- Tells a fixed slot sensor that a carriage is at its home position.
- It rides on the carriage's flat side. Datum: the lower edge of that side, at the carriage's middle. M3 threads at y ±20, 16 up.
- The sensor's fork opens upward. Its gap is 5 wide, from 7.2 to 12.2 out from the side; its top is 4 below the edge and the gap's floor 13 below.
- At home the sensor is at the carriage's middle. The signal must hold until the carriage meets its bumpers, 15 past home.
- A hand or tool may knock it inward with 100 N, 6 below the edge.
- 400 a year; indoors.

The blade must hang outside the carriage and below its edge, so a strip of 1.5 mm DC01 is laser-cut and bent twice: a foot on the side, a short step outward, and a blade down into the fork.

The blade's faces stand 8.5 and 10 from the side, which leaves 1.3 and 2.2 in the gap. It reaches 6 into the fork and stays 3 above its floor. It is 50 long, so the sensor stays covered for 25 past home, more than the 15 to the bumpers.

The foot is 60 x 14 and lies flat on the carriage. A 100 N knock acts about 13 below the foot's bend: 1,300 / (50 × 1.5² / 6) is some 70 MPa, half of what this steel takes before it stays bent. Corners are rounded to 2, as hands come near.

CAD program (FreeCAD, mm):

```python
"""Home flag. The foot lies against the carriage's side at x = 0; the blade hangs into the sensor's fork.

The lower edge of that side is at z = 70, and the carriage's middle at y = 0.
"""

import math

import FreeCAD as App
import Part
from FreeCAD import Vector

CLEARANCE = {2: 2.4, 3: 3.4, 4: 4.5, 5: 5.5, 6: 6.6, 8: 9}
FLAG_T = 1.5
FLAG_BEND_R = 1.5
FLAG_CORNER_R = 2
FLAG_L, FLAG_FOOT_L, FLAG_REACH = 50, 60, 10
FLAG_TIP_Z, FLAG_WEB_Z, FLAG_FOOT_Z = 60, 74, (78, 92)
FLAG_HOLES = [(-20, 86), (20, 86)]  # M3


def outline(corners):
    """A face through right-angled corners (point, radius), given in order."""
    edges = []
    for i, (point, radius) in enumerate(corners):
        following, next_radius = corners[(i + 1) % len(corners)]
        back = (corners[i - 1][0] - point).normalize()
        ahead = (following - point).normalize()
        start, end = point + back * radius, point + ahead * radius
        if radius:
            middle = point + (back + ahead) * (radius * (1 - math.sqrt(0.5)))
            edges.append(Part.Arc(start, middle, end).toShape())
        edges.append(Part.LineSegment(end, following - ahead * next_radius).toShape())
    return Part.Face(Part.Wire(edges))


t, inner, outer = FLAG_T, FLAG_BEND_R, FLAG_BEND_R + FLAG_T
low, high = FLAG_FOOT_Z

section = [(0, low, 0), (0, FLAG_WEB_Z, outer), (FLAG_REACH - t, FLAG_WEB_Z, inner), (FLAG_REACH - t, FLAG_TIP_Z, 0),
           (FLAG_REACH, FLAG_TIP_Z, 0), (FLAG_REACH, FLAG_WEB_Z + t, outer), (t, FLAG_WEB_Z + t, inner), (t, low, 0)]
flag = outline([(Vector(x, -FLAG_L / 2, z), r) for x, z, r in section]).extrude(Vector(0, FLAG_L, 0))
tip_corners = [e for e in flag.Edges
               if abs(e.CenterOfMass.z - FLAG_TIP_Z) < 1e-4 and abs(abs(e.CenterOfMass.y) - FLAG_L / 2) < 1e-4]
flag = flag.makeFillet(FLAG_CORNER_R, tip_corners)

half = FLAG_FOOT_L / 2
foot = outline([(Vector(0, y, z), FLAG_CORNER_R)
                for y, z in [(-half, low), (half, low), (half, high), (-half, high)]]).extrude(Vector(t, 0, 0))
for y, z in FLAG_HOLES:
    foot = foot.cut(Part.makeCylinder(CLEARANCE[3] / 2, t, Vector(0, y, z), Vector(1, 0, 0)))

result = flag.fuse(foot).removeSplitter()
Part.show(result)
```
